This is the frame of a boat's anchor bow roller. It is bolted to the deck and overhangs the bow. Sizes run aft from the nose axle and up from the deck.

- Nose axle, 9.53 mm: at 0, 31.5 high. It carries a roller 63.5 mm across and 72 mm long, and a guide 84 mm wide that reaches 75 mm forward.
- The guide's lip, 89 mm wide, starts 29 mm below the axle. Its heels, 80 to 84 mm apart, stop against the frame 11.3 mm aft, just above deck level.
- Arm stop pin, 6.35 mm: 43.6 aft, 35.7 high. Arm pivot pin, 6.35 mm: 93 aft, 20.5 high. The arm is 85 mm wide.
- All three pins are held for walls 91 mm over their outsides.
- Folded back, the arm's tip roller (50 mm across, flange centres 43 mm apart) lands on the frame 225 mm aft, its axle 31 mm high.
- Four 5/16 in deck bolts, the front pair at least 155 mm aft.
- A 1/4 in screw holds a safety chain to either side.
- Load: 267 N down, 33 mm ahead of the axle; 320 N sideways at the axle.
- Fresh water. 12,000 a year.

The load overhangs the front bolts by about 215 mm, which makes 57 N m. A flat plate is poor at that, so I make a channel of 2.5 mm DC01. At those bolts, 182 mm aft, its walls are 34 mm high and see about 59 MPa on their own.

The walls stay parallel, 86 mm apart inside, past the arm pivot. Then they flare to 166 mm over the outsides, to put the bolts 141 mm apart. They fall from 49.5 mm at the nose to 6.5 mm at the tail.

The nose roller's radius is larger than its axle's height, so the floor is notched back to 16 mm aft. Beside the notch, the floor's front edge stops the guide's heels. Ahead of it the walls end 5 mm above the deck, clear of the guide's lip. A Y-shaped rib, 3.3 mm high, spreads so that its arms lie under the tip roller's flanges.

At this volume the piece is blanked from coil and formed in one die, with 3 mm inside bends and 20 mm corners at the flare. It is then trimmed, pierced and electrocoated, so that the cut edges are covered too.

CAD program (CadQuery, mm):

```python
"""Chassis."""

from math import cos, radians, sin, tan
import cadquery as cq

CHASSIS_T = 2.5
STOP_PLAY = 0.1
PIN_D = 6.35
PIN_HOLE, AXLE_HOLE = 6.6, 9.8
NOSE_W, TAIL_W = 45.5, 83
NOSE_X, FLARE_X, WIDE_X, TAIL_X = -11.5, 102, 178, 297
NOTCH_X, NOTCH_W, NOTCH_R = 16, 38, 3  # the floor is cut back to clear the large roller
FLARE_R, CHASSIS_BEND = 20, 3
WALL_TOP = [(NOSE_X, 49.5), (120, 42), (222, 28), (TAIL_X, 6.5)]
CHEEK_Z, CHEEK_TOP_R, CHEEK_FOOT_R, TOP_R, TAIL_R = 5, 16, 21, 150, 3
AXLE_Z = 31.5
PIVOT_X, PIVOT_Z = 93, 20.5
DECK_HOLE, DECK_HOLES = 8.73, [(182, 70.5), (289, 70.5)]  # 11/32 in, for 5/16-18 deck bolts
SPARE_HOLE, SPARE_HOLES = 6.75, [(195, 33), (246.5, 62)]  # 17/64 in
CHAIN_X, CHAIN_Z = 197.5, 17.5
RIB_W, RIB_H, RIB_SLOPE, RIB_BLEND = 20, 3.3, 25, 7
RIB_FORK_X, RIB_ARM, RIB_SPREAD, RIB_FLANK_R = 135, 149, 13, 70  # a Y-shaped rib, pressed up from below; its arms meet in a crease
RIB_FRONT_X = 35  # the rib's stem runs on under the arm
ARM_ANGLE = 32
ARM_R = 10
STOP_AT = 50  # the stop pin, along the arm
GUIDE_DROOP = 3
HEEL_X = 9.5  # at rest the heels bear on the floor's front edge
ARM_AT = cq.Location((PIVOT_X, 0, PIVOT_Z), (0, 1, 0), ARM_ANGLE)
STOP_PIN_AT = (ARM_AT * cq.Location((-STOP_AT, 0, -ARM_R - PIN_D / 2 - STOP_PLAY))).toTuple()[0]
FLOOR_X = HEEL_X / cos(radians(GUIDE_DROOP)) + AXLE_Z * tan(radians(GUIDE_DROOP)) + STOP_PLAY
WALL_HOLES = [(0, AXLE_Z, AXLE_HOLE), (STOP_PIN_AT[0], STOP_PIN_AT[2], PIN_HOLE), (PIVOT_X, PIVOT_Z, PIN_HOLE), (CHAIN_X, CHAIN_Z, PIN_HOLE)]
FLOOR_HOLES = [(x, side * y, d) for d, holes in ((DECK_HOLE, DECK_HOLES), (SPARE_HOLE, SPARE_HOLES)) for x, y in holes for side in (1, -1)]
OVERRUN = 20  # forms run on past the trimmed edges


def flared_plan(stations, radius, inset):
    """A symmetric plan through four (x, half width), with blended corners, moved in by inset."""
    outline = [(x, -w) for x, w in stations] + stations[::-1]
    (x1, _), (x2, w2) = stations[1:3]
    blended = cq.selectors.BoxSelector((x1 - 1, -w2 - 1, -1), (x2 + 1, w2 + 1, 1))
    plan = cq.Sketch().polygon(outline + outline[:1]).vertices(blended).fillet(radius).reset()
    if inset:
        plan = plan.wires().offset(-inset, mode="i").reset()
    return plan


def rib_form(inset):
    """The rib's stem and one arm, standing on the level of inset."""
    half = RIB_W / 2 - (CHASSIS_T - inset) * tan(radians(RIB_SLOPE / 2))
    spread = radians(RIB_SPREAD)
    blend = (RIB_FLANK_R + RIB_W / 2) * tan(spread / 2)

    def on_arm(along, across):
        return (
            RIB_FORK_X + along * cos(spread) - across * sin(spread),
            along * sin(spread) + across * cos(spread),
        )

    return (
        cq.Workplane("XY", origin=(0, 0, inset))
        .moveTo(RIB_FRONT_X, -half)
        .lineTo(RIB_FORK_X, -half)
        .tangentArcPoint(on_arm(0, -half), relative=False)
        .lineTo(*on_arm(RIB_ARM, -half))
        .tangentArcPoint(on_arm(RIB_ARM, half), relative=False)
        .lineTo(*on_arm(blend, half))
        .tangentArcPoint((RIB_FORK_X - blend, half), relative=False)
        .lineTo(RIB_FRONT_X, half)
        .tangentArcPoint((RIB_FRONT_X, -half), relative=False)
        .close()
        .extrude(RIB_H, taper=90 - RIB_SLOPE)
    )


def chassis_form(inset):
    """The room within the chassis's outer face (inset 0) or inner face (inset CHASSIS_T)."""
    stations = [(NOSE_X - OVERRUN, NOSE_W), (FLARE_X, NOSE_W), (WIDE_X, TAIL_W), (TAIL_X + OVERRUN, TAIL_W)]
    form = (
        cq.Workplane("XY", origin=(0, 0, inset))
        .placeSketch(flared_plan(stations, FLARE_R, inset))
        .extrude(WALL_TOP[0][1] + OVERRUN - inset)
        .faces("<Z")
        .edges("not |Y")
        .fillet(CHASSIS_BEND + CHASSIS_T - inset)
        .cut(rib_form(inset))
    )
    form = (
        form.edges()
        .filter(lambda e: abs(e.Center().z - inset - RIB_H) < 1e-3)
        .fillet(RIB_BLEND - CHASSIS_T + inset)
    )
    rib_foot = form.faces("<Z").val().innerWires()[0].Edges()
    form = form.newObject(rib_foot).fillet(RIB_BLEND - inset)
    half = form.copyWorkplane(cq.Workplane("XZ")).split(keepBottom=True)
    return half.mirror("XZ", union=True)


side = (
    cq.Sketch()
    .arc(*WALL_TOP[:3])
    .segment(WALL_TOP[3])
    .segment((TAIL_X, -1))
    .segment((FLOOR_X, -1))
    .segment((FLOOR_X, CHEEK_Z))
    .segment((NOSE_X, CHEEK_Z))
    .close()
    .assemble()
)
for corner, radius in (
    (WALL_TOP[2], TOP_R),
    (WALL_TOP[3], TAIL_R),
    (WALL_TOP[0], CHEEK_TOP_R),
    ((NOSE_X, CHEEK_Z), CHEEK_FOOT_R),
):
    side = side.reset().vertices(cq.selectors.NearestToPointSelector((*corner, 0))).fillet(radius)
for x, z, d in WALL_HOLES:
    side = side.reset().push([(x, z)]).circle(d / 2, mode="s")
side = side.reset()

chassis = (
    chassis_form(0)
    .cut(chassis_form(CHASSIS_T))
    .intersect(cq.Workplane("XZ").placeSketch(side).extrude(TAIL_W + 1, both=True))
)
notch = (
    cq.Workplane("XY")
    .box(2 * NOTCH_X, 2 * NOTCH_W, CHASSIS_T, centered=(True, True, False))
    .edges("|Z")
    .fillet(NOTCH_R)
)
chassis = chassis.cut(notch)
for x, y, d in FLOOR_HOLES:
    chassis = chassis.cut(cq.Workplane("XY").center(x, y).circle(d / 2).extrude(2 * CHASSIS_T, both=True))

result = chassis
```
